A robot arm's harness rises through the hollow axis of its base. Below a plastic collar the wires twist up to 170° each way; above it they must not move at all. Something has to hold the bundle in that collar and keep drips from running down into the base. The collar's bore is 30 mm in diameter and 10 mm deep, with a ledge at the bottom where it narrows to 27 mm. The bundle is soft, in a fabric sleeve, about 11.5 mm across. It is threaded through with its plugs already on, and they are wider across their corners than the bundle, so this piece goes on afterwards. There may be traces of oil. Yearly need: 1,500.

Since the plugs are already on, the piece must open and close round the bundle. A thick rubber washer with one radial slit does that, and the collar then holds it shut without a fastener.

NBR stands oil, and a plain flat shape can be stamped from 10 mm sheet on a steel-rule die, slit included. The thickness fills the collar's depth, and the ledge stops it going further.

The outside is 30.6 mm for a 30 mm bore. Pressing it in leaves the rubber nowhere to go but inward: if none bulged out at the ends, the 11.5 mm hole would close to about 10 mm. That squeeze grips the sleeve against the twist and also shuts the slit against drips.

The model, in build123d:

```python
"""Cable bung. A grommet, opened at its slit and laid round the sleeved harness. Pressed into the collar it shuts, grips the sleeve and keeps drips out of the base"""

from build123d import *

BUNG_SEAT = 30
BUNG_HOLE = 11.5
BUNG_THICK = 10
BUNG_SQUEEZE = 0.6

with BuildPart() as bung:
    with BuildSketch():
        Circle((BUNG_SEAT + BUNG_SQUEEZE) / 2)
        Circle(BUNG_HOLE / 2, mode=Mode.SUBTRACT)
        Rectangle(0.2, BUNG_SEAT, align=(Align.CENTER, Align.MIN), mode=Mode.SUBTRACT)
    extrude(amount=BUNG_THICK)

result = bung.part
```
